- Soft foot on the end of a drone's landing skid; the drone stands on four of them.
- The skid is a 20 mm round tube. Datum: its open end. The tube is free for 193 mm back from there, up to a leg fitting.
- That fitting reaches 13.5 mm below the tube's centre and must not touch flat ground.
- Load: 270 N each in a 3 g landing, and sliding on soil, grass and concrete.
- It must stay on without slipping off when the drone is dragged, and come off by hand when worn.
- Wet, muddy, with spray chemicals.
- 2,400 a year.

The sleeve has to cushion, grip and be replaceable, so it is a moulded rubber foam sock pushed onto the tube. The bore is 19.2 mm, so it stretches by 0.8 mm and grips the tube. A foot carries 90 N at rest, so dragging the drone over concrete can pull the sleeve along the tube with about 63 N (friction 0.7). Whether the grip holds that on a wet tube depends on the foam's hardness and has to be tested; if the sleeve slips, the bore must be made smaller.

The outside is 35 mm. That puts the tube's centre 17.5 mm above the ground and leaves 4 mm under the leg fitting before the foam is loaded. Whether 270 N uses up those 4 mm depends on the foam's hardness and has to be tested.

It is 155 mm long, with 148 mm on the tube, to spread the load on soft soil. The outer end is closed by 7 mm of foam, which covers the tube's cut edge and keeps mud out. That end is rounded to 10 mm, so that it slides over grass and ruts, and the inner end to 5 mm.

The part in CadQuery (millimetres):

```python
"""Skid sleeve. Its mouth is at z = 0 and its closed end is up; the tube's open end, the datum, comes to z = 148."""

import cadquery as cq

SKID_D = 20
SLEEVE_OD, SLEEVE_L, SLEEVE_END, SLEEVE_ROUND = 35, 155, 7, 10

result = (
    cq.Workplane("XY")
    .circle(SLEEVE_OD / 2)
    .extrude(SLEEVE_L)
    .faces(">Z")
    .edges()
    .fillet(SLEEVE_ROUND)
    .faces("<Z")
    .edges()
    .fillet(SLEEVE_ROUND / 2)
    .cut(cq.Workplane("XY").circle(SKID_D / 2 - 0.4).extrude(SLEEVE_L - SLEEVE_END))
)
```
